Two cameras and two fine positioners must keep their places round one point, where fibres are welded. This part carries them all. Datum: that point; x to the rear, y along the fibre, z up.

- Cameras look up at 45° from front and rear, at y = 0. Barrel 8 mm; flange 34.5 mm from the point, on a 0.5 mm shim (0.1 to 1 mm, chosen for focus) that seats at 34 mm; two M2 screws 7.5 mm up and down the slope.
- Front side, y = -12.5: a bronze nut (5 × 4 mm) 10 mm downslope of the camera axis; a motor with a 4 mm boss 2 mm upslope, M1.6 screws at ±4.5 mm along y. Both start 34 mm out.
- Front side, y = +12.5: spring feet seat 30 mm out, centred 12 mm downslope, on M2 screws at ±14.3 (slope) and ±2.8 mm (y).
- Rear side: the same, turned 180° about z.
- Hangs under a plate at z = -9.5 by M2.5 screws at (±32, ±13.5).
- Other units begin at y = ±22; a circuit board lies at z = -48.4.
- Thrust per positioner: up to 30 N.

Cameras and positioners are square to one of two 45° directions, so the part is a vee with one wall for each. A 4 mm wall puts its inner face 30 mm from the point and its outer face at 34 mm, which gives the spring feet and the cameras their seats without added pads. It also matches the nut's length.

The section is constant along y, so it is extruded in 6063-T6, cut 40 mm long and machined. The nut, motor and camera bores are reamed from the outer faces, and each wall's holes share one direction. At 40 mm, the ends stay 2 mm from the neighbouring units.

Flanges 4 mm thick run along the top. The M2.5 threads go through them into the wall below, which gives about 6.6 mm of metal.

The outside corner of the vee is cut to a 4 mm flat. Left sharp, it would come within 0.3 mm of the circuit board; the flat leaves 2.3 mm.

CAD program (CadQuery, mm):

```python
"""Bench. The fixed base: a vee whose walls carry the cameras, flexures and alignment drives."""

from math import sqrt
import cadquery as cq

CHEEK_Z = 88.5
SPLICE_Z = 98
PLATE_UNDER = CHEEK_Z - SPLICE_Z
BENCH_IN = 30
DRIVE_WALL = 4
BENCH_A = 20
BENCH_X = 35.7
BENCH_SCREWS = [(s * 32, t * 13.5) for s in (1, -1) for t in (1, -1)]
STAND_A = 12.5
STAND_U = -12
PUSH_W = -10
LEAF_SCREWS = [(s * 14.3, t * 2.8) for s in (1, -1) for t in (1, -1)]
MODULE = 0.5
PINION_TEETH = 16
WHEEL_TEETH = 32
MOTOR_HOLES = 4.5
CENTRES = MODULE * (PINION_TEETH + WHEEL_TEETH) / 2
NUT_D = 5
CAMERA_SCREW = 7.5

VEE_IN, VEE_OUT, FLANGE_Z = BENCH_IN * sqrt(2), (BENCH_IN + DRIVE_WALL) * sqrt(2), PLATE_UNDER - DRIVE_WALL
BENCH_HALF = [(2, 2 - VEE_OUT), (VEE_OUT + FLANGE_Z, FLANGE_Z), (BENCH_X, FLANGE_Z), (BENCH_X, PLATE_UNDER), (VEE_IN + FLANGE_Z, PLATE_UNDER), (VEE_IN + FLANGE_Z, FLANGE_Z)]
BENCH = BENCH_HALF + [(0, -VEE_IN)] + [(-x, z) for x, z in BENCH_HALF[::-1]]

bench = (
    cq.Workplane("XZ").polyline(BENCH).close().extrude(BENCH_A, both=True)
    .copyWorkplane(cq.Workplane("XY", origin=(0, 0, PLATE_UNDER)))
    .pushPoints(BENCH_SCREWS).hole(2.5, 9)
)

deep = DRIVE_WALL + 1
motor = PUSH_W + CENTRES

for side in (1, -1):
    # The wall's outer face: x up the slope, z outwards
    wall = cq.Plane(origin=(side * VEE_OUT / 2, 0, -VEE_OUT / 2), xDir=(side, 0, 1), normal=(side, 0, -1))
    bench = (
        bench.copyWorkplane(cq.Workplane(wall))
        # The lead screw's nut and its motor
        .pushPoints([(PUSH_W, -STAND_A)]).hole(NUT_D - 0.02, deep)
        .pushPoints([(motor, -STAND_A)]).hole(4.03, deep)
        .pushPoints([(motor, -STAND_A + s * MOTOR_HOLES) for s in (1, -1)]).hole(1.8, deep)
        # The camera
        .pushPoints([(0, 0)]).hole(8.03, deep)
        .pushPoints([(s * CAMERA_SCREW, 0) for s in (1, -1)]).hole(2, deep)
        # The flexure's leaves
        .pushPoints([(STAND_U + u, STAND_A + y) for u, y in LEAF_SCREWS]).hole(2, deep)
    )

result = bench
```
